The rear wheels of a rover hang on a cross beam, a 76.2 mm square aluminium tube with 4.76 mm walls, which rocks on a central steel pivot pin. Something has to join the two. The pin ends in a flange 92 mm across with a 39.96 mm spigot standing 3 mm proud, and five M8 screws on a 72 mm circle, one of them at the top, that reach 15.3 mm past the flange's face. Cables run from the pin's 22 mm bore into a 38 mm hole in the tube's front wall. At worst the wheels push up with 1,960 N, 563 mm behind the flange. We need two a year, and the tube can be welded.

The tube's 4.76 mm wall is too thin to hold M8 threads against 1,960 × 0.563 = 1,100 Nm. A thick ring welded to it gives the screws their depth and spreads the load.

It is turned from 6061, the same family as the tube, so it welds to it directly. At 15.875 mm thick it takes the full 15.3 mm of screw, nearly two diameters of thread, and the screw ends stop 0.6 mm short of the tube.

The 94 mm outside diameter just covers the pin's flange. It overhangs the tube by 9 mm above and below, which leaves a corner for the weld there; at the sides the weld lies on the tube's face. The top screw's hole reaches 36 + 4 = 40 mm above the middle and the tube only 38.1 mm, so if it were made beforehand it would open 1.9 mm into the upper corner and the weld would run into its thread. The ring is therefore welded on with the other four threads only. Then the top hole is drilled 6.8 mm wide and 19 mm deep from the pin's side, 3.1 mm into the tube's wall, and tapped 18 mm deep with a bottoming tap. A 5 mm weld in that corner closes round the hole; the 7 mm of weld that the thread cuts into lie on the side that the wheels' push presses together.

The 40.2 mm bore centres the pin's spigot and lets the cables through. Five M8 threads on 72 mm complete it; the model shows the ring finished, with the top one in.

The model, in build123d:

```python
"""Pivot pad."""

import math
from build123d import *

BAR = 15.875
PIVOT_BEARING = (40, 80, 18)
PIN_PCD = 72
CUT = Mode.SUBTRACT


def polar(radius, angle, centre=(0, 0)):
    return centre[0] + radius * math.cos(math.radians(angle)), centre[1] + radius * math.sin(math.radians(angle))


def circle_of(pcd, count, start=0, centre=(0, 0)):
    return [polar(pcd / 2, start + 360 * k / count, centre) for k in range(count)]


PIN_SCREWS = circle_of(PIN_PCD, 5, 90)


def outline(points, plane=Plane.XY):
    """A polygon; a third number on a point rounds that corner."""
    with BuildSketch(plane) as sketch:
        Polygon(*[p[:2] for p in points], align=None)
        for x, y, radius in (p for p in points if len(p) == 3):
            fillet(sketch.vertices().sort_by_distance((x, y, 0))[0], radius)
    return sketch.sketch


def bosses(points, d, z0, z1, plane=Plane.XY, mode=Mode.ADD):
    with Locations(*[plane.location * Pos(x, y, (z0 + z1) / 2) for x, y in points]):
        Cylinder(d / 2, abs(z1 - z0), mode=mode)


def holes(points, d, z0, z1, plane=Plane.XY):
    bosses(points, d, z0, z1, plane, CUT)


def spin(profile, mode=Mode.ADD):
    """Revolves (diameter, z) points about z; a third number on a point chamfers that corner."""
    spots, points = [Vector(p[0] / 2, p[1]) for p in profile], []
    for k, p in enumerate(profile):
        beside = (spots[k - 1], spots[(k + 1) % len(spots)])
        points += [spots[k] + (other - spots[k]).normalized() * p[2] for other in beside] if len(p) == 3 else [spots[k]]
    revolve(outline([(p.X, p.Y) for p in points], Plane.XZ), Axis.Z, mode=mode)


def sleeve(bore, d, z0, z1, edge=0):
    spin([(a, z, edge) if edge and a else (a, z) for a, z in ((bore, z0), (d, z0), (d, z1), (bore, z1))])


with BuildPart() as part:
    sleeve(PIVOT_BEARING[0] + 0.2, 94, 0, BAR, 0.5)
    holes(PIN_SCREWS, 8, 0, BAR)  # M8; the top one is drilled and tapped after welding

result = part.part
```
